This is the cutting iron of a block plane, 41.3 mm wide to suit common honing guides. It lies on a 20° bed and must meet the wood at 45°. Distances run up the bed from where it meets the sole. A 10.3 mm disc at 35.5 mm stands 2 mm above the bed and pushes the blade sideways, and a 6 mm screw passes through at 45.5 mm. A clamp presses a 6 mm ring on solid steel at 69 mm with 740 N. A round tooth, 1.6 mm across and 1 mm proud of the bed, drives the blade from below. It works about 74 mm and gives 4.3 mm of travel, from 2.75 mm withdrawn; a full cut needs 1.2 mm of advance. The blade must keep working as it is sharpened shorter. Production is 20,000 a year.

A 20° bed and a 45° cut leave a 25° bevel, ground on top. I use O1 tool steel, blanked from strip, grooved while soft, hardened to 60 HRC and ground on both faces. At 2.2 mm thick the blade stands just above the disc, so whatever holds it down can't land there.

One slot, 10.5 mm wide, clears the screw and gives the disc 0.2 mm of play. It runs from 27 to 63 mm behind the edge. Withdrawn by 2.75 mm, its rear end is at 65.75 mm, just short of the clamp ring at 66 mm.

Six cross grooves take the tooth in turn as the blade wears. Their 2.55 mm pitch plus the 1.2 mm of a full cut stays inside the 4.3 mm of travel, so some groove always fits. They are 1.75 mm wide and 1.2 mm deep, leaving 0.8 mm lands and 1 mm of steel above. About 13 mm can be sharpened away.

The model, in CadQuery:

```python
"""Blade."""

import cadquery as cq

WIDTH = 51
BLADE_L, BLADE_W, BLADE_T, BEVEL, TAIL_SAG = 111, 41.3, 2.2, 25, 17  # the width of a 1 5/8 in block plane iron
SLOT_U, SLOT_L, SLOT_W = 45, 36, 10.5  # ends ahead of the clamp screw's tip, and clears disc and fulcrum screw in every groove
GROOVES, FIRST_GROOVE, GROOVE_PITCH = 6, 73.5, 2.55  # the depth lever's stroke covers one pitch plus the whole range of cut
GROOVE_W, GROOVE_L, GROOVE_DEPTH, GROOVE_CORNER = 1.75, 10, 1.2, 0.75
GROOVE_U = [FIRST_GROOVE + k * GROOVE_PITCH for k in range(GROOVES)]
ON_FLOOR = (True, True, False)


def blade_outline():
    """The blade's blank, with the cutting edge on x = 0."""
    half = BLADE_W / 2
    return (
        cq.Workplane("XY")
        .moveTo(BLADE_L - TAIL_SAG, -half)
        .spline([(BLADE_L, 0), (BLADE_L - TAIL_SAG, half)], includeCurrent=True)
        .lineTo(0, half)
        .lineTo(0, -half)
        .close()
        .moveTo(SLOT_U, 0)
        .slot2D(SLOT_L, SLOT_W)
    )


bevel = (
    cq.Workplane("XY")
    .box(20, WIDTH, 5, centered=ON_FLOOR)
    .rotate((0, 0, 0), (0, 1, 0), -BEVEL)
)
grooves = (
    cq.Workplane("XY")
    .pushPoints([(u, 0) for u in GROOVE_U])
    .rect(GROOVE_W, GROOVE_L)
    .extrude(GROOVE_DEPTH)
    .edges("|Z")
    .fillet(GROOVE_CORNER)
)
blade = blade_outline().extrude(BLADE_T).cut(bevel).cut(grooves)

result = blade
```
